This piece carries a 1,070 kg robot arm on a carriage deck. Datum: upright axis and deck top. The deck has M24 threads at (±385, ±170) and (±170, ±385), and 20 mm pins at (±385, 0). Its seats for the base's four feet are ground 0.4 deep. The arm's reducer bears at z = 205 with a 170 pilot and 18 M16 threads on a 280 circle. A 19 mm thick stop ring, 386 bore, turns freely at z = 187; a dog under the arm drags it round, until a block on the ring meets a damper. Two dampers with M12 studs stand at (±285, 110, 233), pointing 45° inward toward +y, 100 kN each. A connector box hangs at y = -395 on M8 at x = ±75, z = 75 and 165, its cables entering at z = 115. A gauge post with two M6 screws stands at radius 263, -27°, z = 232. An earth wire is screwed to the foot with M8 at (-224, -388). Inside, a 41 mm cable bundle coils to radius 215 and rises through the middle; an oil plug above it, in the reducer's underside at radius 107 and 45°, needs access. Crash tilt is 70 kNm. 200 a year.

All these faces at different heights round one hollow suit a casting. Ductile iron takes the shock of the stops, and one core forms the cable room. The body is an octagon 830 mm across the flats at the foot. Its walls are about 20 mm thick and lean in to a 384 mm neck, round which the stop ring turns.

The foot is 28 mm thick. Its underside is relieved at the corners, so it bears on four feet at the bolts. Under 70 kNm straight toward one of them, the outer M24 bolts see about 70 × 0.421/0.71 = 42 kN, well below their preload. The reducer bolts to a 35 mm ceiling.

Cast lugs back the dampers, and a hollow turret at the rear carries the box. Windows in the four corner faces give access to the cables and the oil plug. The main machined faces have 3 mm of stock, but some 15 mm come off round the neck, down to the stop ring's seat.

The model, in CadQuery:

```python
"""Base."""

import math
import cadquery as cq

STOCK = 3  # left on cast faces that are machined
LEAD_IN = 0.5
PITCH = {6: 1, 8: 1.25, 12: 1.75}
TAP_DRILL = {6: 5, 8: 6.8, 12: 10.2}
CLEARANCE = {16: 17.5, 24: 25}


def polar(radius, angle):
    return radius * math.cos(math.radians(angle)), radius * math.sin(math.radians(angle))


def both(v):
    return -v, v


def grid(xs, ys):
    return [(x, y) for x in xs for y in ys]


def oval(points, r, z):
    """The outline of a band drawn tight round equal circles."""
    mx, my = (sum(p[i] for p in points) / len(points) for i in (0, 1))
    points = sorted(points, key=lambda p: math.atan2(p[1] - my, p[0] - mx))
    on = lambda p, a: cq.Vector(p[0] + r * math.cos(a), p[1] + r * math.sin(a), z)
    following = points[1:] + points[:1]
    leave = [math.atan2(b[1] - a[1], b[0] - a[0]) - math.pi / 2 for a, b in zip(points, following)]
    edges = []
    for k, (a, b) in enumerate(zip(points, following)):
        middle = leave[k - 1] + (leave[k] - leave[k - 1]) % math.tau / 2
        edges.append(cq.Edge.makeThreePointArc(on(a, leave[k - 1]), on(a, middle), on(a, leave[k])))
        edges.append(cq.Edge.makeLine(on(a, leave[k]), on(b, leave[k])))
    return cq.Wire.assembleEdges(edges)


def corners(x0, x1, y0, y1, r):
    """The centres of the four corner circles of a rounded rectangle."""
    return grid((x0 + r, x1 - r), (y0 + r, y1 - r))


def pad(points, r, z, high, draft):
    """An oval boss that rises from z, and narrows by its draft."""
    top = r - high * math.tan(math.radians(draft))
    return cq.Solid.makeLoft([oval(points, r, z), oval(points, top, z + high)], True)


def spun(points):
    """A profile (r, z) revolved about Z."""
    return cq.Workplane("XZ").polyline(points).close().revolve(360, (0, 0, 0), (0, 1, 0))


def drilled(places, d, deep, thread=None):
    """Drilled holes with their mouths at the points of a workplane; thread is (size, depth)."""
    r = d / 2
    mouth = [(r, 0)]
    if thread:
        size, shallow = thread
        mouth = [(size / 2, 0), (size / 2, -shallow), (r, -shallow)]
    tool = spun([(0, 0), *mouth, (r, -deep), (0, -deep - 0.6 * r)]).val()
    return places.eachpoint(lambda loc: tool.moved(loc), True)


def tapped(places, size, deep):
    return drilled(places, TAP_DRILL[size], deep + 3 * PITCH[size], thread=(size, deep))


def clear(places, size, thick):
    return drilled(places, CLEARANCE[size], thick + 0.5)


GAUGE_REACH = 28
GAUGE_BAR = 16
POST_SCREWS = both(13)

PILOT_HEIGHT = 5
A1_OUTPUT_HEIGHT = 60
A1_PILOT = 170
A1_OUTPUT_BOLTS = (280, 18, 16)  # circle, count, size
GROUND_DEEP = 0.4
FOOT_HALF = 200
BASE_BOLTS = grid(both(385), both(170)) + grid(both(170), both(385))
BASE_PINS = grid(both(385), [0])
RING_FACE = 265  # the underside of the arm's turning housing, on top of the reducer
BASE_TOP = RING_FACE - A1_OUTPUT_HEIGHT
BASE_CEILING, BASE_ROOF, FOOT_THICK, BASE_SQUARE = 170, 158, 28, 830
BOX_FACE, BOX_HALF, BOX_HOLE_Z, BOX_TOP = -395, 115, 115, 300
BOX_SCREWS = grid(both(75), (75, 165))
A1_GAUGE_ANGLE, RING_D = -27, 486
BASE_GAUGE = polar(RING_D / 2 + GAUGE_REACH - GAUGE_BAR / 2, A1_GAUGE_ANGLE)
BASE_GAUGE_Z = 232
A1_DRAIN = polar(107, 45)  # in the reducer's underside, reached through a window of the base
A1_STOP, DOG_LEAD = 187, 29  # where the damper is touched, and how far the block runs ahead of the dog
DRAG_SWING = A1_STOP - 180 + DOG_LEAD
NECK_D = 384
DRAG_Z = 187
DRAG_BLOCK = (104, 50, 50)
DAMPER_R, DAMPER_Z, DAMPER_LENGTH, DAMPER_HEAD = 280, 233, 140, (36, 15)
DAMPER_LEAN = 9  # the block stands square to the damper half way through its stroke
DAMPER_FOOT = DAMPER_LENGTH + (DRAG_BLOCK[1] / 2 - polar(DAMPER_R - DAMPER_HEAD[0] / 2 + LEAD_IN, DAMPER_LEAN)[1]) / polar(1, DAMPER_LEAN)[0]
DAMPER_LUG, DAMPER_LUG_TOP = [(10, 297), (10, 245), (70, 230)], DAMPER_Z + 28
BASE_EARTH = (-224, -388)

gauge_side = polar(1, A1_GAUGE_ANGLE + 90)
GAUGE_POSTS = [(BASE_GAUGE[0] + gauge_side[0] * s, BASE_GAUGE[1] + gauge_side[1] * s) for s in POST_SCREWS]


def by_damper(side, behind=0, r=DAMPER_R, z=DAMPER_Z):
    """A point so far behind the foot of a damper."""
    turn = cq.Location((0, 0, 0), (0, 0, 1), side * (DRAG_SWING + DAMPER_LEAN))
    return (turn * cq.Location((-side * (DAMPER_FOOT + behind), r, z))).toTuple()[0]


def octagon(flats, corner, z, radius=30):
    h = flats / 2
    points = [(h, corner - h), (h, h - corner), (h - corner, h), (corner - h, h), (-h, h - corner), (-h, corner - h), (corner - h, -h), (h - corner, -h)]
    return cq.Sketch().polygon([*points, points[0]]).vertices().fillet(radius).moved(cq.Location((0, 0, z)))


def tower(*sections):
    return cq.Workplane().placeSketch(*sections).loft(ruled=True)


def base_skin():
    high = BASE_TOP + STOCK - 180
    r = NECK_D / 2 + 16
    neck = cq.Solid.makeCone(r, r - high * math.tan(math.radians(5)), high, cq.Vector(0, 0, 180), cq.Vector(0, 0, 1))
    skin = (
        tower(octagon(BASE_SQUARE, 170, -STOCK), octagon(BASE_SQUARE - 3, 170, FOOT_THICK + 2))
        .union(tower(octagon(716, 145, 20, 60), octagon(590, 150, 160, 60), octagon(554, 145, 178, 60), octagon(490, 135, DRAG_Z - 3, 60)))
        .union(neck)
        .union(pad(corners(*both(BOX_HALF + 7), BOX_FACE - 10, -252, 14), 14, 20, BOX_TOP - 20, 1.5))
        .cut(
            cq.Workplane(origin=(0, BOX_FACE - 6, FOOT_THICK + 2))
            .rect(2 * (BOX_HALF + 20), 12)
            .extrude(BOX_TOP - FOOT_THICK - 2)
        )
        .union(pad(GAUGE_POSTS, 11.5, BASE_GAUGE_Z - 55, 55 + STOCK, 1.5))
    )
    for side in both(1):
        skin = skin.union(pad([by_damper(side, *at, 85) for at in DAMPER_LUG], 17.5, 85, DAMPER_LUG_TOP - 85, 1.5))
    return skin


def pilot_core():
    """The cored hole in the hub that bears on the reducer: the pilot with its stock, a rib, and a recess behind it."""
    r, thick = A1_PILOT / 2 - STOCK, BASE_TOP - BASE_CEILING
    profile = [(0, 45), (r - 1, 45), (r, -12), (r - 9, -12), (r - 9, 7 - thick), (r, 7 - thick), (r + 1, -thick - 15), (0, -thick - 15)]
    return spun(profile).translate((0, 0, BASE_TOP))


def base_cores():
    high = BASE_CEILING - STOCK - 150
    room = (
        tower(
            octagon(650, 140, -40, 50),
            octagon(654, 140, -STOCK, 50),
            octagon(650, 140, 45, 50),
            octagon(558, 142, 148, 50),
            octagon(510, 136, BASE_ROOF, 50),
        )
        .union(cq.Solid.makeCone(180, 180 - high, high, cq.Vector(0, 0, 150), cq.Vector(0, 0, 1)))
        .union(pilot_core())
    )
    # one window in each of the four corner faces
    window = cq.Workplane(origin=(0, 0, 119)).box(156, 770, 62).edges("|Y").fillet(20)
    for turn in both(45):
        room = room.union(window.rotate((0, 0, 0), (0, 0, 1), turn))
    return (
        room
        .union(pad(corners(*both(BOX_HALF - 18), BOX_FACE + 28, -264, 14), 14, 30, BOX_TOP - 48, 1.5))
        .union(cq.Workplane("XZ", origin=(0, -200, BOX_HOLE_Z)).circle(55).extrude(230))
    )


def level(z):
    return cq.Workplane("XY", origin=(0, 0, z))


part = base_skin().cut(base_cores())

# underside, and relief between the feet
part = part.cut(level(-GROUND_DEEP).rect(BASE_SQUARE + 40, BASE_SQUARE + 40).extrude(-STOCK - 1))
relief = BASE_SQUARE / 2 + 20 - FOOT_HALF
spacing = BASE_SQUARE / 2 + 20 + FOOT_HALF
part = part.cut(level(0.5).rarray(spacing, spacing, 2, 2).rect(relief, relief).extrude(-1.5).edges("|Z").fillet(10))

# screw seats, reducer face, drag ring seat
part = (
    part
    .cut(level(BASE_CEILING).circle(160).extrude(-STOCK - 1))
    .cut(level(BASE_TOP).circle(NECK_D / 2 + 18).extrude(STOCK + 1))
    .cut(level(DRAG_Z).circle(NECK_D / 2 + 18).circle(NECK_D / 2).extrude(BASE_TOP - DRAG_Z))
)

# damper seats
for side in both(1):
    angle = side * (DRAG_SWING + DAMPER_LEAN)
    seat = (
        cq.Workplane(origin=(-side * (DAMPER_FOOT - 10), (228 + 316) / 2, DAMPER_Z - 28))
        .slot2D(316 - 228 + 20, 20, 90)
        .extrude(DAMPER_LUG_TOP - DAMPER_Z + 29)
        .rotate((0, 0, 0), (0, 0, 1), angle)
    )
    foot = cq.Plane(origin=by_damper(side), xDir=(0, 0, 1), normal=(*polar(side, angle), 0))
    part = part.cut(seat).cut(tapped(cq.Workplane(foot).pushPoints([(0, 0)]), 12, 19))

# earth seat
part = (
    part
    .cut(level(FOOT_THICK).center(BASE_EARTH[0], BASE_EARTH[1] - 15).slot2D(52, 22, 90).extrude(3))
    .cut(tapped(level(FOOT_THICK).pushPoints([BASE_EARTH]), 8, 17))
)

# way to the drain plug, reducer pilot and its screws
pilot = A1_PILOT / 2
bolt_d, bolt_count, bolt_size = A1_OUTPUT_BOLTS
part = (
    part
    .cut(level(BASE_TOP).pushPoints([A1_DRAIN]).circle(17).extrude(-(BASE_TOP - BASE_CEILING + 1)))
    .cut(
        spun([
            (0, BASE_TOP - PILOT_HEIGHT - 1),
            (pilot, BASE_TOP - PILOT_HEIGHT - 1),
            (pilot, BASE_TOP - LEAD_IN),
            (pilot + LEAD_IN, BASE_TOP),
            (0, BASE_TOP),
        ])
    )
    .cut(clear(level(BASE_TOP).polarArray(bolt_d / 2, 180 / bolt_count, 360, bolt_count), bolt_size, BASE_TOP - BASE_CEILING))
)

# gauge seat
part = (
    part
    .cut(level(BASE_GAUGE_Z).pushPoints([BASE_GAUGE]).circle(27).extrude(STOCK + 1))
    .cut(tapped(level(BASE_GAUGE_Z).pushPoints(GAUGE_POSTS), 6, 17))
)

# bolt seats, bolts and pins of the feet
part = (
    part
    .cut(level(FOOT_THICK).pushPoints(BASE_BOLTS).circle(23).extrude(2))
    .cut(clear(level(FOOT_THICK).pushPoints(BASE_BOLTS), 24, FOOT_THICK + 1))
    .cut(level(FOOT_THICK + 2).pushPoints(BASE_PINS).circle(10).extrude(-FOOT_THICK - 4))
)

# screws of the box
part = part.cut(tapped(cq.Workplane("XZ", origin=(0, BOX_FACE, 0)).pushPoints(BOX_SCREWS), 8, 18))

result = part
```
